Design the forearm of a welding cobot: it joins the elbow drive to the first wrist drive. 300 a year.

Zero is where the elbow axis crosses the forearm's axis; the two are square to each other. The elbow drive's spigot (74 mm pilot, 3.5 long) meets the forearm 50 mm along the elbow axis. The wrist drive's port, with a 52 mm pilot bore, meets it 306 mm along the forearm. V-clamps with 15° flanks close both: lips 92 and 66 mm across, 2.7 and 1.6 mm thick at their rims, grooves 87 and 61 mm. Dowels: four of 4 mm on an 80.5 mm circle at 0, 90, 180 and 260°, and one of 2.5 mm on a 56.5 mm circle. Seen from the elbow drive, the angles run anticlockwise from the side away from the wrist, where that drive's zero mark also stands; the rod is at 90°. The single dowel lies on the elbow drive's side.

Three loose wires, up to 3 mm thick, pass inside from end to end. An 8 mm rod for the torch hose stands square to both axes, 105 mm from zero, its seat 50 mm from the forearm's axis.

The elbow drive peaks at 200 Nm. Surroundings: spatter and dust, IP54.

The wires have to turn a right angle inside a closed shell. That calls for a casting: A356, sand cast over one elbowed core. Cut from solid, most of the block would go to chips, and both bores widen behind their mouths, from 68 to 94 mm at the elbow and from 46 to 62 mm at the wrist, where a straight tool can't follow.

The tube is 64 mm across with a 4 mm wall. At 200 Nm its section modulus of 10 650 mm³ gives 19 MPa, so stiffness and castable walls decide, not strength. It flares to 78 mm at the wrist to meet the coupling, and a dome closes the elbow's back without a separate cover. The dome joins the tube with a 10 mm radius.

Three sides are milled: the elbow socket, the wrist spigot and the rod's seat. The spigot is milled, not turned, so it gets 0.1 mm of play in its bore. The rod stands in a cast boss, 15 mm deep, held by an M4 set screw; the hole ends above the tube, so it can't leak. The set screw's own hole faces the elbow socket's side, so it is drilled and tapped in the same clamping as the socket. Facing the elbow, it couldn't be drilled: the dome stands about 3 mm higher than the hole's axis, and the tube, 11 mm below that axis, leaves no room for a usual angle head. A small drilled mark by the elbow shows that axis's zero.

The model, in FreeCAD:

```python
"""Forearm."""

import math
import FreeCAD as App
import Part
from FreeCAD import Vector

LEAD = 0.5  # lead-in chamfer
MILLED_SLIP = 0.1  # the play of a milled pilot in a milled socket
PIN_BOND, PIN_PLAY = 0.02, 0.05  # a dowel is bonded in one hole and slides into the other
FOREARM = 369
ELBOW = 44
V_FLANK = 15
MARK_D, MARK_IN = 2, 4  # zero marks


class Large:
    """The arm's larger drives, the elbow's among them. z runs along the axis from the middle of the side port; the output lies at -z, the port at +x."""

    end_r = 57
    neck_l, lip_r, lip_w, groove_r, pilot_r, pilot_l, throat_r, dowel = 6, 46, 2.7, 43.5, 37, 3.5, 34, (4, 8)  # coupling
    dowel_angles = (0, 90, 180, 260)


class Small:
    """The wrist's three drives, laid out like the larger ones."""

    port, port_r = 59, 39
    neck_l, lip_r, lip_w, groove_r, pilot_r, pilot_l, throat_r, dowel = 4, 33, 1.6, 30.5, 26, 2.5, 23, (2.5, 6)  # coupling
    dowel_angles = (0,)


for size in (Large, Small):  # levels that follow from the stack
    size.dowel_r = (size.pilot_r + size.groove_r) / 2
FORE_R, DOME, FORE_L = 32, 37, FOREARM - Small.port
ROD_Y = -105
ROD_BOSS = (18, 50)
ROD_D = 8
ROD_SOCKET = 15
FLIP = App.Placement(Vector(), App.Rotation(Vector(1, 0, 0), 180))


def frame(origin, z=(0, 0, 1), x=(1, 0, 0)):
    z, x = Vector(*z), Vector(*x)
    return App.Placement(Vector(*origin), App.Rotation(x, z.cross(x), z, "ZXY"))


def polar(r, degrees, z=0):
    return (r * math.cos(math.radians(degrees)), r * math.sin(math.radians(degrees)), z)


def placed(shape, place):
    return shape.transformed(place.toMatrix())


def reamed(body, places, d, depth):
    """Blind dowel holes, ending in the drill's point."""
    hole = turned([(0, 0), (d / 2, 0), (d / 2, -depth), (0, -depth - 0.3 * d)])
    return body.cut([placed(hole, place) for place in places])


def chamfered(points):
    """Corner points of an outline; a third number is that corner's chamfer."""
    out = []
    for before, (u, v, *size), after in zip(points[-1:] + points[:-1], points, points[1:] + points[:1]):
        for other in (before, after) if size else ():
            share = size[0] / math.hypot(other[0] - u, other[1] - v)
            out.append((u + (other[0] - u) * share, v + (other[1] - v) * share))
        out += [] if size else [(u, v)]
    return out


def turned(points):
    corners = [Vector(r, 0, z) for r, z in chamfered(points)]
    face = Part.Face(Part.makePolygon(corners + corners[:1]))
    return face.revolve(Vector(), Vector(0, 0, 1), 360)


def spline(points, start, end):
    curve = Part.BSplineCurve()
    curve.interpolate(Points=[Vector(*p) for p in points], InitialTangent=Vector(*start), FinalTangent=Vector(*end))
    return curve


def profile(points, curve):
    """A face in XY: a polyline, closed by a curve."""
    lines = Part.makePolygon([Vector(*p) for p in points])
    return Part.Face(Part.Wire(lines.Edges + [curve.toShape()]))


def spline_edges(shape):
    return [e for e in shape.Edges if not e.Degenerated and isinstance(e.Curve, Part.BSplineCurve)]


def lip_at(m, r):
    """A lip's thickness at this radius."""
    return m.lip_w + (m.lip_r - r) * math.tan(math.radians(V_FLANK))


def neck_outline(m, side):
    """From the face, round the lip and along the groove. side: -1 for the socket, 1 for the spigot."""
    return [(m.lip_r, m.neck_l), (m.lip_r, m.neck_l + side * m.lip_w), (m.groove_r, m.neck_l + side * lip_at(m, m.groove_r)), (m.groove_r, m.neck_l + side * m.neck_l)]


def spigot_outline(m, play):
    pilot = m.pilot_r - play / 2
    return [(pilot, m.neck_l - m.pilot_l, LEAD), (pilot, m.neck_l), *neck_outline(m, 1)]


def socket_floor(m):
    return m.neck_l - m.pilot_l - 0.5


def dowel_places(m):
    return [frame(polar(m.dowel_r, angle, m.neck_l)) for angle in m.dowel_angles]


def dowel_depth(m):
    """In the socket. It stands out less than the pilot, which enters first."""
    return m.dowel[1] - m.pilot_l + 0.5


def drill_socket(body, m, at):
    return reamed(body, [at * place for place in dowel_places(m)], m.dowel[0] + PIN_BOND, dowel_depth(m))


def drill_spigot(body, m, at):
    return reamed(body, [at * place * FLIP for place in dowel_places(m)], m.dowel[0] + PIN_PLAY, m.pilot_l)


def add_socket(body, m, at):
    socket = turned([(m.throat_r, 0), (m.throat_r, socket_floor(m)), (m.pilot_r, socket_floor(m)), (m.pilot_r, m.neck_l, LEAD), *neck_outline(m, -1)])
    body = body.fuse(placed(socket, at)).removeSplitter()
    return drill_socket(body, m, at)


def add_spigot(body, m, at, play):
    spigot = turned([(m.throat_r, 2 * m.neck_l), (m.throat_r, m.neck_l - m.pilot_l), *spigot_outline(m, play)])
    body = body.fuse(placed(spigot, at)).removeSplitter()
    return drill_spigot(body, m, at)


def mark_place(r, z, angle):
    """A place on a cylinder, with its z pointing outward."""
    return frame(polar(r + 0.6, angle, z), polar(1, angle), (0, 0, 1))


def drill_marks(body, places):
    """An axis is mastered with the mark on its housing in line with the mark on the next link."""
    return reamed(body, places, MARK_D, 1)


ELBOW_END = frame((ELBOW, 0, 0), (1, 0, 0), (0, 1, 0))
WRIST_END = frame((0, -FORE_L, 0), (0, 1, 0))
ROD_SEAT = frame((0, ROD_Y, ROD_BOSS[1]))
ROD_LOCK = ROD_SEAT * frame((ROD_D / 2, 0, -7), (1, 0, 0), (0, 1, 0))  # the set screw's tip; its hole is drilled from the elbow socket's side, clear of the dome
ELBOW_MARK = ELBOW_END * mark_place(Large.end_r - 1.5, -MARK_IN, 0)


def forearm_skin():
    start = 2 * Small.neck_l - FORE_L
    collar = start + 1

    # the domed elbow
    dome = profile(
        [(-DOME, 0), (ELBOW, 0), (ELBOW, Large.end_r - 1)],
        spline([(ELBOW, Large.end_r - 1), (5, 48), (-24, 32), (-DOME, 0)], (-1, -0.08), (0, -1)),
    ).revolve(Vector(), Vector(1, 0, 0), 360)

    # the tube, flaring to the wrist
    flare = Small.port_r - FORE_R
    flare_r = (flare**2 + 70**2) / (2 * flare)
    half = math.asin(70 / flare_r) / 2
    middle = Vector(FORE_R + flare_r * (1 - math.cos(half)), collar + 70 - flare_r * math.sin(half))
    tube = profile(
        [(FORE_R, collar + 70), (FORE_R, 0), (0, 0), (0, start), (Small.port_r, start), (Small.port_r, collar)],
        Part.Arc(Vector(Small.port_r, collar), middle, Vector(FORE_R, collar + 70)),
    ).revolve(Vector(), Vector(0, 1, 0), 360)

    skin = dome.fuse(tube).removeSplitter()
    skin = skin.makeFillet(10, [e for e in spline_edges(skin) if e.BoundBox.ZLength > 1])

    boss_l = ROD_BOSS[1] - FORE_R + 3
    boss = Part.makeCone(ROD_BOSS[0] / 2 + 1.5, ROD_BOSS[0] / 2, boss_l, Vector(0, ROD_Y, ROD_BOSS[1] - boss_l))
    skin = skin.fuse(boss).removeSplitter()
    return skin.makeFillet(3, [e for e in spline_edges(skin) if abs(e.CenterOfMass.y - ROD_Y) < ROD_BOSS[0] / 2])


def forearm_room():
    dome, tube = 42, FORE_R - 4
    room = profile(
        [(5 - DOME, 0), (ELBOW + 45, 0), (ELBOW + 45, Large.throat_r), (ELBOW - 5, Large.throat_r), (ELBOW - 10, dome + 5), (12, dome)],
        spline([(12, dome), (-20, 29), (5 - DOME, 0)], (-1, -0.2), (0, -1)),
    ).revolve(Vector(), Vector(1, 0, 0), 360)
    bore = turned([(0, -35), (Small.throat_r, -35), (Small.throat_r, 11), (tube + 3, 19), (tube, 50), (tube, FORE_L), (0, FORE_L)])
    return room.fuse(placed(bore, WRIST_END)).removeSplitter()


def make_forearm():
    arm = forearm_skin().cut(forearm_room())
    arm = add_socket(arm, Large, ELBOW_END)
    arm = add_spigot(arm, Small, WRIST_END, MILLED_SLIP)
    arm = drill_marks(arm, [ELBOW_MARK])
    arm = reamed(arm, [ROD_SEAT], ROD_D + PIN_PLAY, ROD_SOCKET)
    return arm.cut(placed(Part.makeCylinder(4 / 2, 8, Vector(0, 0, -1)), ROD_LOCK))


result = make_forearm()
Part.show(result)
```
